At each end of a robot track, a buffer plate has to stand about 75 mm beyond the bed, to gain travel. Two of these pieces hold it there, one on each side: four a track, 1,600 a year.

Heights are from the floor, widths from the track's middle. The bed's milled end offers two lands from 240 to 386 mm out, one from 110 to 180 mm up and one from 285 to 370 mm up. Three M16 bolts run through bed, spacer and plate at (280, 322), (360, 322) and (330, 150).

In a crash the buffer on each side pushes the plate away from the bed with 40 kN, 470 mm up and 505 mm out, so the plate tries to tip about the spacer's lower edge and about its inner edge. The carriage's drive passes over at 383 mm; keep below it. Left and right should not need different stock.

The piece is squeezed between bed and plate by its bolts, so it wants area, and a low edge for the plate to tip about. I cover both of the bed's lands: 146 × 260 mm, from 110 to 370 mm up. That leaves 13 mm under the passing drive.

About the lower edge the crash gives 40 × 0.36 = 14.4 kN m. From that alone the two upper bolts, 212 mm above that edge, would see about 33 kN each. A shorter block would raise this.

The sideways lever asks more. About the block's inner edge the crash gives 40 × 0.265 = 10.6 kN m, and the bolts stand 40, 120 and 90 mm from that edge. If the plate's middle takes none of it, the outer upper bolt sees 10,600 × 120 / (40² + 120² + 90²), about 53 kN. M16 carries that too: even in grade 8.8 its proof load is about 90 kN.

Plate of 76.2 mm gives the spacing as rolled, so mild steel is flame-cut to outline, with 12 mm corners, and drilled. Neither face needs milling.

The three 17.5 mm holes go straight through. Turned over, the same block fits the other side.

The part in OpenSCAD (millimetres):

```openscad
// Stop block.

$fn = 96;

DECK = 370;
WEB_X = 386;
JOINT_Z = 322;
END_POST = 240;
END_FOOT = 110;
JOINT_SIDE = [[280, JOINT_Z], [360, JOINT_Z], [330, 150]];
JOINT_BOLT_D = 17.5;
STOP_BLOCK = 76.2;
CORNER_R = 12;

module oblong(xs, ys, radius) {
    offset(r = radius) offset(delta = -radius)
        translate([xs[0], ys[0]])
            square([xs[1] - xs[0], ys[1] - ys[0]]);
}

translate([0, STOP_BLOCK, 0])
    rotate([90, 0, 0])
        linear_extrude(height = STOP_BLOCK)
            difference() {
                oblong([END_POST, WEB_X], [END_FOOT, DECK], CORNER_R);
                // joint bolts
                for (p = JOINT_SIDE)
                    translate(p) circle(d = JOINT_BOLT_D);
            }
```
